This housing holds two air pistons in a gripper at most 60 mm across; 300 a year, 8 bar, 5 to 80 °C. From the robot plate upward: a 24.9 mm piston, 9.5 mm tall, lifts 5 mm to a partition (27.9 mm across, rim 3 mm, underside recessed 0.5 mm, DIN 472 circlip), and a 31.9 mm piston, its seal groove starting at 23.8 mm, lifts 7 mm. A 45 mm stop disc dips to 36.5 mm, a 50 mm setting ring sits at 38 mm, and three M3 × 35 screws and two 3 mm dowels on a 19 mm radius hold the head. The plate has three M6 on a 35 mm circle, two 5 mm dowels 35 mm apart and two M5 air ports 18 mm apart, 14 mm from the dowel line; side air is M5, and two 4 mm C-slot switches sense both pistons. A sensor block bolts to the side with four M3 in a 9 mm square, centred 27.5 mm up.

Both pistons and the partition can go in from the top, so I turn one stepped bore in one chucking: 25 mm up to a shoulder at 16 mm, 28 mm for the partition, then 32 mm from 22.4 mm. That keeps both cylinders in line. The shoulder's height is the base plus piston plus stroke, less the partition's recess: 2 + 9.5 + 5 − 0.5.

The base stays closed and is 2 mm thick; 0.75 × 0.8 × 12.5² / 2² gives 23 MPa, easy for 6061-T6. Tapered mouths lead the seals in. Along its parallel bore, the upper cylinder's tightest wall is 1.3 mm, beside the screw holes.

A milled flat takes the side ports. Slanted 2 mm risers join them to the base ports, a 1.5 mm drilling feeds the upper cylinder, and a cross-drilling feeds the lower one. The C-slots run 34 mm up from the base, alongside both pistons. The surface is anodised black.

The part in CadQuery (millimetres):

```python
"""Body."""

from math import cos, radians, sin, sqrt
import cadquery as cq

EJECT = 5
SPREAD_BORE, EJECT_BORE = 32, 25
EDGE, BREAK = 0.3, 0.2  # lead-in chamfer, edge break
PITCH = {2.5: 0.45, 3: 0.5, 4: 0.7, 5: 0.8, 6: 1.0}  # ISO 261 coarse
DRILL_POINT = 0.3  # of a 118 degree drill, in diameters
PRESS = 0.04  # interference of the ball that shuts the cross-drilling's mouth
SEAL_LEAD, SEAL_LEAD_L = 0.25, 0.7  # 20 degree lead-in on the partition's seat
LIP_LEAD, LIP_LEAD_L = 0.4, 1.1  # on both cylinders, which their seals enter lips first
BODY_D, BODY_H = 50, 38
FLAT_X, FLAT_Z, FLAT_H = 22.5, 9.5, 13
SWITCH_ANGLE, SWITCH_PITCH, SWITCH_W, SWITCH_FLOOR, SWITCH_TOP = 210, 9, 6.5, 21.5, 35.7
C_SLOT_D, C_SLOT_MOUTH, C_SLOT_X, C_SLOT_L = 4.2, 3, 19.7, 34  # 4 mm C-slot for cylinder switches, in each groove's floor
BLOCK_Y, BLOCK_Z, BLOCK_H = 23.5, 20, 15  # seat for a sensor block
BLOCK_M, BLOCK_PITCH, BLOCK_DEPTH = 3, 9, 4.5
BASE_T = 2  # closed end of the ejector's cylinder
SEAT_D = 28  # for the partition between the two cylinders
CLIP_GROOVE_D, CLIP_GROOVE_W, CLIP_MARGIN = 29.4, 1.3, 2.1  # DIN 472 groove and its edge margin
RECESS_D, RECESS = 45.5, 1.5  # room for the stop disc
RECESS_Z = BODY_H - RECESS
MOUNT_PCD, MOUNT_M, MOUNT_DEPTH = 35, 6, 10  # robot adapter: 3 x M6 on PCD 35
DOWEL_D, DOWEL_DEPTH = 5, 8  # 2 x 5 H7 for ISO 8734 dowels
TIE_R = 19
TIE_ANGLE = 60
TIE_HOLE = 3.4
TIE_BORE = 6
TIE_Z = 16
BRIDGE_ANGLE = 90
BRIDGE_D = 3
BRIDGE_DEPTH = 6.5
PORT_M, PORT_DEPTH, PORT_CORE = 5, 5, 7  # M5 air ports
SIDE_PORT_Y, SIDE_PORT_Z = 5.5, 16.5  # A at +y, B at -y
BASE_PORT_X, BASE_PORT_Y, BASE_PORT_CORE = 14, 9, 8  # each in a flat 10 across for its gasket
BASE_PORT_DEPTH = 4.3  # the thread ends before a plug can shut the cross-drilling
RISER_D, RISER_Z, RISER_X = 2, 3.5, 16  # from each base port up to its side port
FEED_D, FEED_R, FEED_ANGLE, FEED_SLANT, FEED_L = 1.5, 15.4, 20, 25, 6  # from the upper bore down to port A
BALL_D, CROSS_Y, CROSS_Z = 3, -8.5, 4  # mouth of the cross-drilling from port B to the lower bore
CROSS_D, CROSS_L, BALL_SEAT = 2, 16.5, 5
VENT_D, VENT_ANGLE, VENT_Z = 2, 135, 14.4  # vent of the ejector's spring room
WALL_T = 3
WALL_CUP_DEPTH = 0.5
EJECTOR_H = 9.5
EJECTOR_Z = BASE_T
ROOF_Z = EJECTOR_Z + EJECTOR_H + EJECT
WALL_Z = ROOF_Z - WALL_CUP_DEPTH
CLIP_Z = WALL_Z + WALL_T
FLOOR_Z = CLIP_Z + CLIP_GROOVE_W + CLIP_MARGIN


def polar(radius, angle):
    return radius * cos(radians(angle)), radius * sin(radians(angle))


def outline(*corners):
    """A turned outline as (radius, z), from corners (diameter, z) or (diameter, z, chamfer)."""
    points = [cq.Vector(c[0] / 2, c[1]) for c in corners]
    path = []
    for k, (corner, at) in enumerate(zip(corners, points)):
        if len(corner) == 2:
            path.append(at)
        else:
            path += [at + (points[n % len(points)] - at).normalized() * corner[2] for n in (k - 1, k + 1)]
    return [(p.x, p.y) for p in path]


def half_section(*corners):
    """The half section of a turned piece, to revolve about Z."""
    return cq.Workplane("XZ").polyline(outline(*corners)).close()


def groove(d, root, z, width):
    """The four corners of a groove, from z upward."""
    return [(d, z), (root, z), (root, z + width), (d, z + width)]


def lead_in(d, z, width, length):
    """The two corners of a bore's tapered mouth, from z downward."""
    return [(d + 2 * width, z), (d, z - length)]


def chamfered_holes(part, face, points, d, depth, lead=EDGE):
    return part.copyWorkplane(face).pushPoints(points).cskHole(d, d + 2 * lead, 90, depth)


def core_depth(m, depth):
    """A blind thread is drilled three pitches deeper."""
    return depth + 3 * PITCH[m]


def tapped_holes(part, face, points, m, depth, core=None):
    part = chamfered_holes(part, face, points, m, depth, BREAK)
    return part.copyWorkplane(face).pushPoints(points).hole(m - PITCH[m], core or core_depth(m, depth))


def airways():
    """The body's small drillings, as name: (start, direction, diameter, length)."""
    mouth = cq.Vector(sqrt((BODY_D / 2) ** 2 - CROSS_Y**2), CROSS_Y, CROSS_Z)
    across = cq.Vector(-1, 0, 0)
    down = cq.Vector(*polar(sin(radians(FEED_SLANT)), FEED_ANGLE), -cos(radians(FEED_SLANT)))
    ways = {
        "ball seat": (mouth, across, BALL_D - PRESS, BALL_SEAT),
        "cross-drilling": (mouth, across, CROSS_D, CROSS_L),
        "feed": (cq.Vector(*polar(FEED_R, FEED_ANGLE), FLOOR_Z), down, FEED_D, FEED_L),
        "vent": (cq.Vector(*polar(BODY_D / 2, VENT_ANGLE), VENT_Z), cq.Vector(*polar(-1, VENT_ANGLE), 0), VENT_D, (BODY_D - EJECT_BORE) / 2 + 1),
    }
    for port, side in (("A", 1), ("B", -1)):
        foot = cq.Vector(BASE_PORT_X, side * BASE_PORT_Y, RISER_Z)
        rise = cq.Vector(RISER_X, side * SIDE_PORT_Y, SIDE_PORT_Z) - foot
        ways[f"riser {port}"] = (foot, rise.normalized(), RISER_D, rise.Length)
    return ways


# One stepped bore from the top: spread cylinder, the partition's seat, ejector cylinder
body = half_section(
    (0, 0), (BODY_D, 0, EDGE), (BODY_D, BODY_H, BREAK), (RECESS_D, BODY_H, BREAK), (RECESS_D, RECESS_Z),
    *lead_in(SPREAD_BORE, RECESS_Z, LIP_LEAD, LIP_LEAD_L), (SPREAD_BORE, FLOOR_Z),
    *lead_in(SEAT_D, FLOOR_Z, SEAL_LEAD, SEAL_LEAD_L), *groove(SEAT_D, CLIP_GROOVE_D, CLIP_Z, CLIP_GROOVE_W)[:0:-1],
    *lead_in(SEAT_D, CLIP_Z, SEAL_LEAD, SEAL_LEAD_L), (SEAT_D, WALL_Z),
    *lead_in(EJECT_BORE, WALL_Z, LIP_LEAD, LIP_LEAD_L), (EJECT_BORE, BASE_T), (0, BASE_T),
).revolve(360, (0, 0, 0), (0, 1, 0))

# Port flat
flat = cq.Workplane("YZ", origin=(FLAT_X, 0, 0))
body = body.cut(flat.center(0, FLAT_Z + FLAT_H / 2).rect(BODY_D, FLAT_H).extrude(BODY_D / 2))
side_ports = [(SIDE_PORT_Y, SIDE_PORT_Z), (-SIDE_PORT_Y, SIDE_PORT_Z)]
body = tapped_holes(body, flat, side_ports, PORT_M, PORT_DEPTH, PORT_CORE)

# Sensor block seat
seat = cq.Workplane(cq.Plane((0, BLOCK_Y, BLOCK_Z + BLOCK_H / 2), (1, 0, 0), (0, 1, 0)))
body = body.cut(seat.rect(BODY_D, BLOCK_H).extrude(BODY_D / 2))
block_screws = [(x * BLOCK_PITCH / 2, y * BLOCK_PITCH / 2) for x in (-1, 1) for y in (-1, 1)]
body = tapped_holes(body, seat, block_screws, BLOCK_M, BLOCK_DEPTH)

# Grooves for magnetic switches, which slide in from the base and clamp under the lips of the C-slots
for side in (1, -1):
    floor = cq.Workplane("YZ", origin=(SWITCH_FLOOR, side * SWITCH_PITCH / 2, 0))
    switch_groove = floor.slot2D(2 * SWITCH_TOP, SWITCH_W, 90).extrude(BODY_D / 2)
    slot_mouth = floor.slot2D(2 * C_SLOT_L - C_SLOT_D + C_SLOT_MOUTH, C_SLOT_MOUTH, 90).extrude(C_SLOT_X - SWITCH_FLOOR)
    c_slot = (
        half_section((0, 0), (C_SLOT_D, 0), (C_SLOT_D, C_SLOT_L), (0, C_SLOT_L + DRILL_POINT * C_SLOT_D))
        .revolve(360, (0, 0, 0), (0, 1, 0))
        .translate((C_SLOT_X, side * SWITCH_PITCH / 2, 0))
    )
    for tool in (switch_groove, slot_mouth, c_slot):
        body = body.cut(tool.rotate((0, 0, 0), (0, 0, 1), SWITCH_ANGLE))

# Mounting face
base = cq.Workplane(cq.Plane((0, 0, 0), (1, 0, 0), (0, 0, -1)))
mount_screws = [polar(MOUNT_PCD / 2, 120 * k) for k in range(3)]
body = tapped_holes(body, base, mount_screws, MOUNT_M, MOUNT_DEPTH)
body = chamfered_holes(body, base, [(0, -MOUNT_PCD / 2), (0, MOUNT_PCD / 2)], DOWEL_D, DOWEL_DEPTH)
base_ports = [(BASE_PORT_X, BASE_PORT_Y), (BASE_PORT_X, -BASE_PORT_Y)]
body = tapped_holes(body, base, base_ports, PORT_M, BASE_PORT_DEPTH, BASE_PORT_CORE)
ties = [polar(TIE_R, TIE_ANGLE + 120 * k) for k in range(3)]
body = chamfered_holes(body, base, ties, TIE_BORE, TIE_Z)
body = body.copyWorkplane(base).pushPoints(ties).hole(TIE_HOLE, BODY_H)

# Seats of the bridging pins
recess = cq.Workplane("XY", origin=(0, 0, RECESS_Z))
bridges = [polar(TIE_R, BRIDGE_ANGLE + 180 * k) for k in range(2)]
body = chamfered_holes(body, recess, bridges, BRIDGE_D, BRIDGE_DEPTH)

for start, direction, d, length in airways().values():
    drilling = cq.Workplane(cq.Plane(origin=start - direction * d, normal=direction))
    body = body.cut(drilling.circle(d / 2).extrude(length + d))

result = body
```
